Motor cables run down through the middle of a steered drive unit, right above a spinning tyre, and something has to keep them off it. The unit's turntable has an opening 180 mm wide from y -66 to 56 (origin on the steering axis, at the turntable's top face), and the tyre's crown turns 9 mm below that face. A bay 46 mm wide runs on to y 98; there, at y 76, four cables of 8 to 10 mm go down. The bearing round it all has a 210 mm bore. M5 threads wait at (±52, 72) and (±20, -82), and a cable holder's foot shares the rear pair, on top. Cables rub and dust falls, but nothing heavy bears on it. The maker uses 50 a year.

A flat lid over the opening is enough. I cut a disc of 200 mm from 2 mm galvanised sheet; it has 5 mm of room all round in the bearing's bore and lies on the turntable, 9 mm over the tyre. Galvanised sheet needs no paint here.

A notch 46 mm wide opens it from y 55 outward, over the cable bay, so the cables pass down beside the tyre. Its inner corners are rounded by 12 mm. A sheet edge could still cut the cores, so two slots of 10 x 4 mm at (±28, 38) take a cable tie. It sits 17 mm behind the notch's edge, and alone it would draw the cores down onto the sheet, so that they bend over the bare edge. I therefore put a rubber block 50 mm wide, 15 mm long and 10 mm high under them, in the same tie; from there they turn down about 6 mm clear of the edge. The block is cut from 10 mm rubber strip and goes in with the cables.

Four 5.5 mm holes fit the M5 threads. The rear pair's screws also hold the cable holder, so it needs no threads of its own.

CAD program (build123d, mm):

```python
"""Tyre guard."""

from functools import cache
from build123d import *

CLEARANCE = {3: 3.4, 4: 4.5, 5: 5.5, 6: 6.6, 8: 9, 10: 11, 12: 13.5, 16: 17.5}  # screw holes
WIRE_WAY = (46, 98)
GUARD_D = 200
GUARD_T = 2
GUARD_NOTCH_Y = 55
GUARD_SCREWS, GUARD_TIES, HOLDER_SCREWS = [(-52, 72), (52, 72)], [(-28, 38), (28, 38)], [(-20, -82), (20, -82)]


@cache
def make_tyre_guard():
    with BuildPart() as guard:
        with BuildSketch():
            Circle(GUARD_D / 2)
            with Locations((0, GUARD_NOTCH_Y)):
                RectangleRounded(WIRE_WAY[0], GUARD_D, 12, align=(Align.CENTER, Align.MIN), mode=Mode.SUBTRACT)
            with Locations(*GUARD_TIES):  # for a tie round the cores and the rubber block that lifts them off the sheet's edge
                SlotOverall(10, 4, rotation=90, mode=Mode.SUBTRACT)
            with Locations(*GUARD_SCREWS, *HOLDER_SCREWS):
                Circle(CLEARANCE[5] / 2, mode=Mode.SUBTRACT)
        extrude(amount=GUARD_T)
    return guard.part


result = make_tyre_guard()
```
